- Needed: 150,000 a year, for a servo's gear train.
- The pinion is carried by a brass wheel and drives a steel one at 4.27:1. Datum: top face of the brass wheel's hub, z up.
- Brass hub: bore Ø2.7 mm, from z -2.0 to 0.
- Steel wheel: 47 teeth, module 0.3, 20°, shift -0.4, z 0.45 to 2.45 mm, axis 8.7 mm away.
- The pinion and its brass wheel turn together about a fixed steel pin, Ø1.99 mm, which enters from below. Fixed faces at z -2.2 and z 2.7 mm limit the length.
- Torque at stall 0.14 N·m; top speed about 770 rpm.
- Greased for life, -20 to +60 °C.

Eleven teeth give the ratio, but the pinion must also fit round a 2 mm pin. At module 0.3 the root circle is 2.79 mm, which leaves 0.39 mm of wall over the 2.02 mm bore. The shift of +0.4 makes that wall possible and also avoids undercut, which starts below about +0.36 for 11 teeth.

So thin a section at 0.14 N·m calls for case-hardened 16MnCr5. The blank is turned, reamed and hobbed, then hardened, and the spigot is ground.

The spigot is 2.73 mm across for a 0.03 mm press fit in the hub, and 2.1 mm long, so it passes just through. The tooth ends form its shoulder. The teeth are 2.55 mm long and cover the steel wheel's full face. The pin's lead-in at the spigot end is only 0.15 mm, because the wall there is 0.36 mm.

The part in OpenSCAD (millimetres):

```openscad
// Second pinion.

$fn = 96;
eps = 0.01;

EDGE_BREAK = 0.1;
PRESS = 0.03;

// Gear
module_size = 0.3;
teeth = 11;
shift = 0.4;
tip_d = 4.1;
width = 2.55;
thinning = 0.02;  // off the teeth; that of two gears together is the backlash of their mesh
pressure_angle = 20;

pitch_r = module_size * teeth / 2;
shifted_r = pitch_r + module_size * shift;
root_r = shifted_r - 1.25 * module_size;

WHEEL_BORE_2 = 2.7;
SPIGOT_2 = 2.1;
GEAR_BORE = 2.02;
SMALL_LEAD_IN = 0.15;  // in the bores of the module 0.3 pinions, whose walls take no more

function polar(r, angle) = [r * cos(angle), r * sin(angle)];

// Involute function, in degrees
function inv(angle) = tan(angle) * 180 / PI - angle;

// Involute teeth with round roots, the first of them on +x.
module gear_outline() {
    base_r = pitch_r * cos(pressure_angle);
    tip_r = tip_d / 2;
    thickness = module_size * (PI / 2 + 2 * shift * tan(pressure_angle)) - thinning;
    start_r = max(base_r, root_r + 0.4 * module_size);
    step = 360 / teeth;

    function half_angle(r) =
        thickness / (2 * pitch_r) * 180 / PI + inv(pressure_angle) - inv(acos(min(base_r / r, 1)));
    function flank(r, side, turn) = polar(r, turn + side * half_angle(r));

    flank_steps = 12;
    radii = [for (i = [0:flank_steps]) start_r + (tip_r - start_r) * i / flank_steps];

    // Root arc: through the feet of two flanks and the root circle midway between them
    foot = polar(start_r, step / 2 - half_angle(start_r));
    root_c = (start_r^2 - root_r^2) / (2 * (foot.x - root_r));
    root_arc_r = root_c - root_r;
    root_sweep = atan2(foot.y, root_c - foot.x);
    root_steps = 16;

    polygon([
        for (tooth = [0:teeth - 1])
            let (turn = tooth * step, mid = turn + step / 2)
            each concat(
                [for (i = [0:flank_steps]) flank(radii[i], -1, turn)],
                [polar(tip_r, turn)],
                [for (i = [flank_steps:-1:0]) flank(radii[i], 1, turn)],
                [for (i = [1:root_steps - 1])
                    polar(root_c, mid)
                    + polar(root_arc_r, mid + 180 + root_sweep * (1 - 2 * i / root_steps))]
            )
    ]);
}

module spigot(r, length) {
    rotate_extrude()
        polygon([
            [0, -length],
            [r - EDGE_BREAK, -length],
            [r, -length + EDGE_BREAK],
            [r, eps],
            [0, eps]
        ]);
}

module bore(r, mouth_z, lead_in) {
    rotate_extrude()
        polygon([
            [0, mouth_z - eps],
            [r + lead_in + eps, mouth_z - eps],
            [r, mouth_z + lead_in],
            [r, width + eps],
            [0, width + eps]
        ]);
}

difference() {
    union() {
        linear_extrude(width) gear_outline();
        spigot((WHEEL_BORE_2 + PRESS) / 2, SPIGOT_2);
    }
    bore(GEAR_BORE / 2, -SPIGOT_2, SMALL_LEAD_IN);
}
```
